- Takes the push between a wearer's right thigh and a hip exoskeleton. The leg goes in from the front and is strapped.
- Datum: hip axis, x downward; the rail's centre line and its flat inboard face.
- Rail: on the outer side of the leg, 72 wide, 4 thick. M6 screws on its centre line at x 168, 216 and 276; the cuff must also fit in steps of 12 mm. The rail has a further column of 6.6 holes, 12 apart, 24 behind that line.
- Straps: two of 50 mm webbing leave the rail 31 mm ahead of its centre line, at x 226 and 360, and cross in front of the leg.
- Thigh: up to 160 across with its padding.
- The other leg's cuff is close: stay within 200 mm inboard of the rail's face. Nothing below x 460.
- Load: 60 N m at the hip, which is 205 N at x 293, mostly against the back of the thigh.
- Twenty a year, against skin and clothing.

A U that opens to the front lets the leg in, and rolled sheet makes it without a tool. I use 4 mm 5052-H32, which takes rolling well, at 89 mm inside radius: 178 for a 160 thigh, and 186 over all.

Only the outer side is held. A push of 205 N at the back, 91 mm from the rail, gives 18.7 N m there. A column of holes leaves 191 mm of height, which brings that to 37 MPa. The bending falls to nothing toward the middle of the back, so arcs cut the height down to 124 there.

The inner leg runs 44 mm forward, so its two 60 × 3 slots lie opposite the rail's and the straps cross square. The outer leg needs only 18, for the screw column.

Ten rows of 6.6 holes, 12 apart, give the steps. The top row lies right on the 250 edge, so a tab 7 mm high carries it. The tab runs from the front into the arc, which leaves no inward corner. I put no second column on the curve, by the rail's rear holes. There the sheet stands 1.9 mm off the rail and the holes would be 11.7° out of square, which leaves a straight way of 5.7 mm for a 6 mm screw. The three screws on the centre line hold the cuff without it: 18.7 N m over the 6 mm of flat behind them is 3.1 kN, or about 1 kN each.

Square edges and sharp corners are not fit for skin and clothing. So the edges of the outline and of the strap slots are rounded to 1 mm, and all the outline's corners, with the four where the arcs begin, to 5 mm.

CAD program (CadQuery, mm):

```python
"""Right cuff. z is the axis of its curve and points up; the front is at -y.

The origin lies at the brief's x 293, 6 behind the rail's centre line and 93 inboard of the rail's face.
The cuff is drawn with its rail at +x, and mirrored at the end, which puts the rail at -x.
"""

import math
import cadquery as cq

SHEET = 4
GRID = 24
CLEAR = {3: 3.4, 4: 4.5, 5: 5.5, 6: 6.6, 8: 9}  # clearance holes
RAIL_X, RAIL_CHAMFER = (113, 418), 14
RAIL_ROWS = [120 + GRID / 2 * k for k in range(14)]
CUFF_R, CUFF_H, CUFF_WAIST, CUFF_SCOOP = 89, 250, 124, 28  # the scoops begin CUFF_SCOOP degrees from each side
CUFF_MID, CUFF_Y = RAIL_X[1] - CUFF_H / 2, 6
CUFF_OUTER_LEG, CUFF_INNER_LEG = 18, 44
CUFF_TAB_H, CUFF_TAB_ANGLE = 7, 30  # the tab runs into the scoop
CUFF_EDGE_R, CUFF_CORNER_R = 1, 5  # it lies against skin and clothing
CUFF_ROWS = RAIL_ROWS[4:]
STRAP_SLOT, STRAP_SLOT_OFF, STRAP_SLOT_EDGE = (60, 3), 67, 5


def polar(r, angle):
    return r * math.cos(math.radians(angle)), r * math.sin(math.radians(angle))


CUFF_NEUTRAL = CUFF_R + SHEET / 2
CUFF_OUTSIDE = CUFF_R + SHEET
SCOOP_HALF, SCOOP_DEPTH = polar(CUFF_R, CUFF_SCOOP)[0], (CUFF_H - CUFF_WAIST) / 2
SCOOP_R = (SCOOP_HALF**2 + SCOOP_DEPTH**2) / (2 * SCOOP_DEPTH)  # a plain arc, seen from the front


def scoop_height(angle):
    """The cuff's edge above its middle, at that angle round from its side."""
    return CUFF_WAIST / 2 + SCOOP_R - math.sqrt(SCOOP_R**2 - polar(CUFF_R, angle)[0] ** 2)


cuff = (
    cq.Workplane("XY")
    .moveTo(CUFF_R, -CUFF_OUTER_LEG)
    .lineTo(CUFF_OUTSIDE, -CUFF_OUTER_LEG)
    .lineTo(CUFF_OUTSIDE, 0)
    .threePointArc((0, CUFF_OUTSIDE), (-CUFF_OUTSIDE, 0))
    .lineTo(-CUFF_OUTSIDE, -CUFF_INNER_LEG)
    .lineTo(-CUFF_R, -CUFF_INNER_LEG)
    .lineTo(-CUFF_R, 0)
    .threePointArc((0, CUFF_R), (CUFF_R, 0))
    .close()
    .extrude(CUFF_H / 2, both=True)
    .edges("|X and <Y")
    .chamfer(RAIL_CHAMFER)
)

tab = (
    cq.Workplane("XY", origin=(0, 0, CUFF_H / 2))
    .moveTo(CUFF_R, -CUFF_OUTER_LEG)
    .lineTo(CUFF_OUTSIDE, -CUFF_OUTER_LEG)
    .lineTo(CUFF_OUTSIDE, 0)
    .threePointArc(polar(CUFF_OUTSIDE, CUFF_TAB_ANGLE / 2), polar(CUFF_OUTSIDE, CUFF_TAB_ANGLE))
    .lineTo(*polar(CUFF_R, CUFF_TAB_ANGLE))
    .threePointArc(polar(CUFF_R, CUFF_TAB_ANGLE / 2), (CUFF_R, 0))
    .close()
    .extrude(CUFF_TAB_H)
)
cuff = cuff.union(tab)

for way in (1, -1):
    sections = []
    for angle in (90 + (92 - CUFF_SCOOP) * math.sin(math.radians(k)) for k in range(-90, 91, 10)):  # 2 degrees more, so that the cut begins above the tab
        x, y = polar(1, angle)
        sections.append(
            cq.Workplane(cq.Plane(origin=(0, 0, 0), xDir=(x, y, 0), normal=(y, -x, 0)))
            .moveTo(CUFF_NEUTRAL, way * (scoop_height(angle) + CUFF_H / 4))
            .rect(2 * SHEET, CUFF_H / 2)
            .val()
        )
    cuff = cuff.cut(cq.Workplane(obj=cq.Solid.makeLoft(sections)))

# the short edges, across the sheet, are the outline's corners
cuff = cuff.edges().filter(lambda edge: edge.Length() < SHEET + 1).fillet(CUFF_CORNER_R)

strap_slots = (
    cq.Workplane("YZ", origin=(-CUFF_NEUTRAL, 0, 0))
    .pushPoints([(STRAP_SLOT_EDGE + STRAP_SLOT[1] / 2 - CUFF_INNER_LEG, k * STRAP_SLOT_OFF) for k in (1, -1)])
    .slot2D(*STRAP_SLOT, angle=90)
    .extrude(SHEET, both=True)
)
cuff = cuff.cut(strap_slots)

broad = cuff.faces().sort(lambda face: face.Area())[-6:]  # the inside and outside of both legs and of the curve
cuff = broad.edges().filter(lambda edge: abs(edge.Center().y) > 1).fillet(CUFF_EDGE_R)  # not where the legs run into the curve, at y = 0

rail_holes = (
    cq.Workplane("YZ", origin=(CUFF_NEUTRAL, 0, 0))
    .pushPoints([(-CUFF_Y, CUFF_MID - x) for x in CUFF_ROWS])
    .circle(CLEAR[6] / 2)
    .extrude(SHEET, both=True)
)
cuff = cuff.cut(rail_holes)

result = cuff.mirror("YZ")
```
